A servo motor's over-temperature switch has to sense the coils yet stay insulated from them, as its wires go to the drive's signal side. This part holds it. Heights are from the tops of two neighbouring coil heads, where it stands.

- Switch: a disc 7 mm across and 3.5 mm high, with two wires
- Socket for those wires: 7.2 mm square, 6 mm long, its mouth at 16.1 mm
- It passes a circuit board's 9.9 mm square notch at 2.0 to 3.6 mm, and a 10.6 mm square opening in a metal wall at 12.1 to 15.1 mm
- Epoxy is poured round it up to 6.1 mm and must not get in
- Coils up to 143 °C; the switch opens at 160 °C
- 20,000 a year

Insulation and resin both call for a cup with no joint below its mouth. It is moulded in PPS-GF40, which stands the switch's 160 °C, and parted at the mouth.

The cup is 16.1 mm tall, so it opens 1 mm beyond the metal wall and well above the resin. The floor is 1 mm: a solid layer of insulation, but thin enough for heat to reach the switch. Above it a round pocket of 7.1 mm takes the disc and its wires. At 10.1 mm it steps out to a 7.4 mm square, whose shoulder carries the socket flush with the mouth. Both pockets leave room for adhesive.

The outside is 9.3 mm square at the foot and 9.6 at the top, from 0.6° of draft. That leaves about 0.25 mm a side in the board's notch and walls of about 1 mm.

CAD program (FreeCAD, mm):

```python
"""Switch holder. A closed cup on two coil heads. It is the second insulation of the switch and its wires, over their own, and opens only beyond the metal wall."""

import math

import FreeCAD as App
import Part
from FreeCAD import Vector

SHEET = 0.35
SHEETS = 148
STACK_Z = 35
SADDLE_H = 3.5
COIL_HEAD = 4
SWITCH_D = 7
HOLDER_W = 9.3
HOLDER_R = 1.7
HOLDER_FLOOR = 1
HOLDER_DRAFT = 0.6
SWITCH_PLUG = (5, 5, 10)
SOCKET_WALL = 1.1
SOCKET_TOP = 110.4
SWITCH_SOCKET_L = 6
STACK_L = SHEET * SHEETS
STACK_END = STACK_Z + STACK_L
HOLDER_Z = STACK_END + SADDLE_H + COIL_HEAD
GLUE = 0.05
SWITCH_SOCKET_SIZE = [side + 2 * SOCKET_WALL for side in SWITCH_PLUG[:2]]
HOLDER_L = SOCKET_TOP - HOLDER_Z


def rounded_rectangle(width, length, radius, z):
    x, y = width / 2 - radius, length / 2 - radius
    arcs = []
    for i, (cx, cy) in enumerate([(x, y), (-x, y), (-x, -y), (x, -y)]):
        angles = [math.radians(90 * i + a) for a in (0, 45, 90)]
        arcs.append([Vector(cx + radius * math.cos(a), cy + radius * math.sin(a), z) for a in angles])
    edges = []
    for arc, following in zip(arcs, arcs[1:] + arcs[:1]):
        edges.append(Part.Arc(*arc).toShape())
        edges.append(Part.LineSegment(arc[2], following[0]).toShape())
    return Part.Wire(edges)


def drafted_block(width, length, radius, z, height):
    """A rounded block that widens upward by the draft."""
    grow = height * math.tan(math.radians(HOLDER_DRAFT))
    bottom = rounded_rectangle(width, length, radius, z)
    top = rounded_rectangle(width + 2 * grow, length + 2 * grow, radius + grow, z + height)
    return Part.makeLoft([bottom, top], True, True)


def holder_body():
    return drafted_block(HOLDER_W, HOLDER_W, HOLDER_R, 0, HOLDER_L)


shoulder = HOLDER_L - SWITCH_SOCKET_L
bore_r = SWITCH_D / 2 + GLUE
bore_l = shoulder - HOLDER_FLOOR
bore = Part.makeCone(
    bore_r,
    bore_r + bore_l * math.tan(math.radians(HOLDER_DRAFT)),
    bore_l,
    Vector(0, 0, HOLDER_FLOOR),
)
socket = drafted_block(*[side + 4 * GLUE for side in SWITCH_SOCKET_SIZE], 0.8, shoulder, SWITCH_SOCKET_L)
holder = holder_body().cut(bore).cut(socket)

result = holder
Part.show(result)
```
